After the coils of our twelve-slot stator are wound, each slot is still open toward the rotor, and two coils of different phases face each other in it across a bare gap. One part should close the slot and keep the phases apart. It has to go in from the end of the pack, before the winding is varnished.

Measured from the motor's axis, the lined slot begins at 49.75 mm, under the tooth tips, and is 11.65 mm wide there with 0.75 mm corner radii. It is 12.45 mm wide at 51.25 mm, where the coils begin. The gap between the coils is 4 mm wide and runs out to the lined floor at 74.3 mm.

The pack is 120 mm long. The coils stand 15.4 mm out of each end, and their corners start to round off about 3 mm beyond the pack. Class F heat, 200 V windings. 72,000 a year.

Both jobs fit in one T-shaped moulding. PPS-GF40 takes class F heat and is stiff enough to be pushed in along the whole pack.

The foot is 1.5 mm thick and fills the space between tooth tips and coils. It widens from 9.55 to 12.35 mm to follow the slot, with 0.1 mm of play at the wide face, and its narrow face stays clear of the liner's corners. The ends of the foot are chamfered 2 mm to find their way in.

The fin is 2 mm thick at the root, which leaves 1 mm to each coil. It is 22.7 mm high and stops 0.3 mm short of the slot's floor. A draft of 0.7 degrees a side thins it to about 1.4 mm at the tip, and a 0.5 mm fillet strengthens the root.

At 140 mm long, it stands 10 mm out of each end of the pack. By there the rounded coils have drawn well apart.

The part in CadQuery (millimetres):

```python
"""Slot wedge. Pushed in once the coils are wound: its foot shuts the slot, and its fin stands in the gap between the coils and parts the two phases.

Origin in the middle of the foot's narrow face, 49.75 mm from the motor's axis; x runs along the pack, z away from the axis.
"""

import math
import cadquery as cq

SLOTS = 12
TOOTH_W, SLOT_FROM, SLOT_TO, SLOT_R = 14, 49.5, 72, 1  # from: along the slot; to: along the tooth
LINER_T = 0.25
WEDGE_L, WEDGE_T, WEDGE_NOSE, WEDGE_PLAY, DIVIDER_T, DIVIDER_DRAFT, DIVIDER_ROOT_R = 140, 1.5, 2, 0.1, 2, 0.7, 0.5
MOULD_DRAFT = 1
WEDGE_FROM = SLOT_FROM + LINER_T
COIL_FROM, COIL_TO = WEDGE_FROM + WEDGE_T, SLOT_TO - LINER_T


def lean(height, angle):
    return height * math.tan(math.radians(angle))


HALF_PITCH = 180 / SLOTS


def slot_half_width(r, lining=0):
    return lean(r, HALF_PITCH) - (TOOTH_W / 2 + lining) / math.cos(math.radians(HALF_PITCH))


def foot_face(rise):
    length = WEDGE_L - 2 * lean(WEDGE_T - rise, MOULD_DRAFT)
    width = 2 * (slot_half_width(WEDGE_FROM + rise, LINER_T) - SLOT_R * (1 - rise / WEDGE_T)) - WEDGE_PLAY
    return cq.Sketch().rect(length, width).vertices().chamfer(WEDGE_NOSE).reset()


foot = (
    cq.Workplane("XY")
    .placeSketch(foot_face(0), foot_face(WEDGE_T).moved(cq.Location(cq.Vector(0, 0, WEDGE_T))))
    .loft()
)

divider = (
    cq.Workplane("XY", origin=(0, 0, WEDGE_T))
    .slot2D(WEDGE_L - WEDGE_NOSE, DIVIDER_T)
    .extrude(COIL_TO / math.cos(math.radians(HALF_PITCH)) - COIL_FROM - 3 * WEDGE_PLAY, taper=DIVIDER_DRAFT)
)

# the divider's root, where it stands on the foot
root = cq.selectors.BoxSelector(
    (-WEDGE_L / 2 + 0.5, -DIVIDER_T, WEDGE_T - 0.5),
    (WEDGE_L / 2 - 0.5, DIVIDER_T, WEDGE_T + 0.5),
    boundingbox=True,
)

result = foot.union(divider).edges(root).fillet(DIVIDER_ROOT_R)
```
